- Lies on a flat heater of foil and mica, 260 × 120 mm, on a vacuum oven's wall. It spreads clamping force and heat, and carries the heater's electrical parts.
- Datum: the heater's middle; "along" is the long way.
- Six M5 wall studs: 0 and 96 mm either way along, 37 mm either way across.
- Two braces, 22 mm wide, press on it along these rows.
- Two live tails rise from the heater, 86 to 98 mm along, within 11.5 mm either way across. Keep 5 mm from them, plus 1 mm for their position.
- Terminal block: 104 to 127 mm along, on M3 fixings at 115.5 mm, 19 mm either way. It passes on its screws' torque.
- Temperature cut-out, on two of four heaters: M3 fixings 40 mm along, 12 mm either way.
- Ribs leave 136 mm of width.
- Up to 320 W; the cut-outs open at 250 and 280 °C.
- 3,200 a year.

Foil that isn't pressed down overheats, and it has bare patches round the studs. So the plate must be stiff and lead heat well. Aluminium 5052-H32 does both, and is laser cut to the heater's own 260 × 120 mm.

The braces leave 52 mm between them and 12 mm outside. At 3 mm thick, the plate carries their force across to these parts of the mica. It also evens out the heat, so a cut-out feels the heater and not a single track.

Six 8 mm holes leave 1.5 mm all round the M5 wall studs.

A window of 24 × 35 mm lets the live tails through with 6 mm on every side. It ends where the terminal block begins. Its corners are rounded to 6 mm.

Four 3 mm holes take M3 clinch studs for block and cut-out. All plates get all four, so one part serves every wall. Tumbling takes off the burrs, which would cut into the mica.

The part in CadQuery (millimetres):

```python
"""Pressure plate."""

import cadquery as cq

SIDES = (-1, 1)
HEATER_L, HEATER_W, HEATER_HOLE = 260, 120, 8
PLATE_T = 3
CREEPAGE = 5
POLE_AT = 7
TAIL_W = 9
TAIL_START = 86
TAIL_RISE = 98
INSULATOR_U = (104, 127)
INSULATOR_EAR = 19
INSULATOR_STUDS = [(sum(INSULATOR_U) / 2, s * INSULATOR_EAR) for s in SIDES]
BRACE_AT = 37
BRACE_STUDS = (-96, 0, 96)
CUTOUT_AT = 40
CUTOUT_EAR = 12
CUTOUT_STUDS = [(CUTOUT_AT, s * CUTOUT_EAR) for s in SIDES]

HEATER_STUDS = [(u, s * BRACE_AT) for u in BRACE_STUDS for s in SIDES]


def heater_layer(thickness, round_tails=None):
    """round_tails is the room that its window leaves round the element's tails."""
    layer = (
        cq.Workplane("XY")
        .rect(HEATER_L, HEATER_W)
        .extrude(thickness)
        .edges("|Z")
        .fillet(2)
        .faces(">Z")
        .workplane(origin=(0, 0, 0))
        .pushPoints(HEATER_STUDS)
        .hole(HEATER_HOLE)
    )
    if round_tails:
        half = POLE_AT + TAIL_W / 2 + round_tails
        window = (
            cq.Workplane("XY")
            .center((TAIL_START + TAIL_RISE) / 2, 0)
            .rect(TAIL_RISE - TAIL_START + 2 * round_tails, 2 * half)
            .extrude(thickness)
            .edges("|Z")
            .fillet(round_tails)
        )
        layer = layer.cut(window)
    return layer


result = (
    heater_layer(PLATE_T, 1 + CREEPAGE)
    .faces(">Z")
    .workplane(origin=(0, 0, 0))
    .pushPoints(INSULATOR_STUDS + CUTOUT_STUDS)
    .hole(3)
)
```
